Wheel loads try to fold the chassis walls inward at the top. Please design the member that holds the two walls apart; there are two per robot, 200 a year.

The walls are 3 mm mild steel, with inner faces 268 mm apart, joined below by a floor plate 63 mm above the ground. Each wheel pushes up with at most 1,200 N, 86 mm outside its wall. Ignore any help from the deck above.

The battery passes underneath when it is changed, reaching 204 mm above the ground. The shelf that carries the wheel drives slides out at the tail above the member, with its underside 213 mm above the ground. Cables cross above, from 222 mm up. The chassis is coated after assembly.

The wheel's moment on a wall is 1,200 N × about 87 mm = 105 Nm. Floor and tie resist it as a pair of forces about 144 mm apart, so the tie is pressed with about 730 N.

A flat strip of S235 is enough, laser-cut to 268 mm and welded between the walls. Its section is 30 × 5 mm. The stress is 730 / 150 = 5 MPa, and the strip would buckle only at about 9 kN with pinned ends.

It lies flat because the space between battery and drive shelf is 9 mm high, so a 30 mm strip on edge would not fit. Its underside is welded 205 mm above the ground, which leaves 1 mm over the battery and 3 mm under the shelf. Lying flat, it also gives each end a 30 mm weld. There are no holes or bends.

The model, in build123d:

```python
"""Cross tie. Its y runs from wall to wall; z = 0 is its underside, 205 mm above the ground."""

from build123d import *

LEAD_IN = 0.5  # chamfer on seats, spigots and bores
CHASSIS_T = 3
CHASSIS_HALF = 137
CHASSIS_IN = CHASSIS_HALF - CHASSIS_T
TIE_WIDTH = 30
TIE_T = 5
DOWEL_FLOAT = 1  # a dowel that only clocks stands in a slot, with that much room either way toward the dowel or pilot that locates


def profile(*points, broken=LEAD_IN):
    """Half the section of a round piece, as (radius, z), with its outer edges chamfered."""
    turn = lambda a, b, c: (b[0] - a[0]) * (c[1] - b[1]) - (b[1] - a[1]) * (c[0] - b[0])
    if sum(turn(points[0], a, b) for a, b in zip(points[1:], points[2:])) < 0:
        points = points[::-1]
    outline = []
    for before, corner, after in zip(points[-1:] + points[:-1], points, points[1:] + points[:1]):
        legs = [Vector(before) - Vector(corner), Vector(after) - Vector(corner)]
        square = abs(legs[0].dot(legs[1])) < 1e-6 and turn(before, corner, after) > 0
        if broken and square and corner[0] > 0 and min(leg.length for leg in legs) > 2.2 * broken:
            outline += [tuple(Vector(corner) + leg.normalized() * broken)[:2] for leg in legs]
        else:
            outline.append(corner)
    with BuildSketch(Plane.XZ) as section:
        Polygon(*outline)
    return section.sketch


def dowel_slot(h):
    with BuildPart() as slot:
        with BuildSketch():
            SlotCenterToCenter(2 * DOWEL_FLOAT, h.d)
        extrude(amount=-h.depth)
    return slot.part.solid()


def drill(*patterns):
    """Cuts these holes into the part that is being built."""
    for h in patterns:
        r = h.d / 2
        mouth = [(h.sink / 2 + 0.3, 0.3), (r, r - h.sink / 2)] if h.sink else [(r, 0)]
        if h.counterbore:
            mouth = [(h.counterbore[0] / 2, 0), (h.counterbore[0] / 2, -h.counterbore[1]), (r, -h.counterbore[1])]
        bottom = [(r, -h.depth), (0, -h.depth)]
        if h.kind == "blind":
            core, drilled = r - h.pitch / 2, h.depth + 2 * h.pitch
            bottom = [(r, -h.depth), (core, -h.depth), (core, -drilled), (0, -drilled - 0.6 * core)]
        cutter = dowel_slot(h) if h.kind == "slot" else Solid.revolve(profile((0, mouth[0][1]), *mouth, *bottom, broken=0).face(), 360, Axis.Z)
        add([place * cutter for place in h.places], mode=Mode.SUBTRACT)


def flat_plate(length, width, t, corner, *holes):
    with BuildPart() as plate:
        with BuildSketch():
            RectangleRounded(length, width, corner)
        extrude(amount=t)
        drill(*holes)
    return plate.part


result = flat_plate(TIE_WIDTH, 2 * CHASSIS_IN, TIE_T, 1)
```
